- Carries the induced current in the rotor of a two-pole, three-phase motor, 230 V, 60 Hz.
- Rotor core: 20.6 mm outside, 40 mm long, with 15 slots twisted 30° end to end. Each slot joins a 2.5 mm round on a 17.1 mm circle to a 2 mm round on a 14.7 mm circle, with a 0.8 mm mouth to the outside.
- At one end a 12 mm shaft collar stands against the core.
- Standing parts of the winding leave a 23 mm bore beyond each end of the core. Bearings begin 16 mm from it.
- The winding has about 545 Ω per phase when warm, with 133 V across it. Starting current may not pass 0.12 A.
- Speed about 2,900 rpm under full load, and never above 3,600 rpm; up to 100 °C.
- 20,000 needed each year.

Fifteen twisted bars joined at both ends can't be slid into the core, so the cage is die cast through it, with jaws closing the slot mouths.

I want resistance here, within reason. A380 conducts much worse than pure aluminium. I estimate 1,085 Ω referred to the winding, so 133 / (545 + 1,085) = 0.08 A, or about 0.09 A with the magnetising current. A cold start draws more. At 20 °C I reckon with 415 Ω in the winding and 950 Ω in the cage, so 133 / (415 + 950) = 0.097 A; the magnetising current, at right angles to it and at most the 0.04 A that the motor draws when running, makes that about 0.105 A, against the 0.12 A allowed. That is to be measured, on a cold motor.

The end rings are 20 mm outside and 12.5 mm inside, just enough to cover the bars from foot to head, and the bore clears the 12 mm collar. In a two-pole cage with 15 bars a ring carries 1 / (2 sin 12°) = 2.4 times a bar's current. At 6 mm long the ring's section is about 20.6 mm² against 7.2 mm² for a bar, or 2.9 times, so the rings run no hotter than the bars. Both faces of each ring have 3° draft.

The model, in build123d:

```python
"""Rotor cage."""

from math import radians, tan
from build123d import *

DRAFT = 3
STACK_L = 40
STATOR_BORE = 21
AIR_GAP, BARS, BAR_HEAD, BAR_FOOT, HEAD_CIRCLE, FOOT_CIRCLE, BAR_MOUTH, SKEW = 0.2, 15, 2.5, 2, 17.1, 14.7, 0.8, 30
END_RING_D, END_RING_BORE, END_RING_L = 20, 12.5, 6
ROTOR_D = STATOR_BORE - 2 * AIR_GAP


def lean(height, angle=DRAFT):
    return height * tan(radians(angle))


def half_section(*corners):
    """The face to revolve about z: corners (r, z), or (r, z, fillet)."""
    with BuildSketch() as section:
        with BuildLine():
            Polyline([c[:2] for c in corners], close=True)
        make_face()
        for r, z, radius in (c for c in corners if len(c) == 3):
            fillet(section.vertices().sort_by_distance((r, z, 0))[0], radius)
    return Plane.XZ * section.sketch


def rotor_bars(d):
    """Pear-shaped bars out to a diameter. Their slots are open to the air gap, so that no iron bridge shorts the flux."""
    with BuildSketch() as bar:
        for circle, size in ((HEAD_CIRCLE, BAR_HEAD), (FOOT_CIRCLE, BAR_FOOT)):
            with Locations((circle / 2, 0)):
                Circle(size / 2)
        Polygon((FOOT_CIRCLE / 2, BAR_FOOT / 2), (FOOT_CIRCLE / 2, -BAR_FOOT / 2), (HEAD_CIRCLE / 2, -BAR_HEAD / 2), (HEAD_CIRCLE / 2, BAR_HEAD / 2), align=None)
        with Locations((HEAD_CIRCLE / 2, 0)):
            Rectangle(BAR_HEAD, BAR_MOUTH, align=(Align.MIN, Align.CENTER))
        Circle(d / 2, mode=Mode.INTERSECT)
    skewed = Solid.extrude_linear_with_rotation(bar.face(), (0, 0, 0), (0, 0, STACK_L), SKEW)
    return [Rot(0, 0, 360 / BARS * n) * skewed for n in range(BARS)]


def end_rings():
    inner, outer, draft = END_RING_BORE / 2, END_RING_D / 2, lean(END_RING_L)
    with BuildPart() as rings:
        revolve(half_section((inner, 0), (inner + draft, -END_RING_L), (outer - draft, -END_RING_L), (outer, 0)))
        mirror(about=Plane.XY.offset(STACK_L / 2))
    return rings.part


with BuildPart() as cage:
    add(end_rings())
    add(rotor_bars(ROTOR_D))

result = cage.part
```
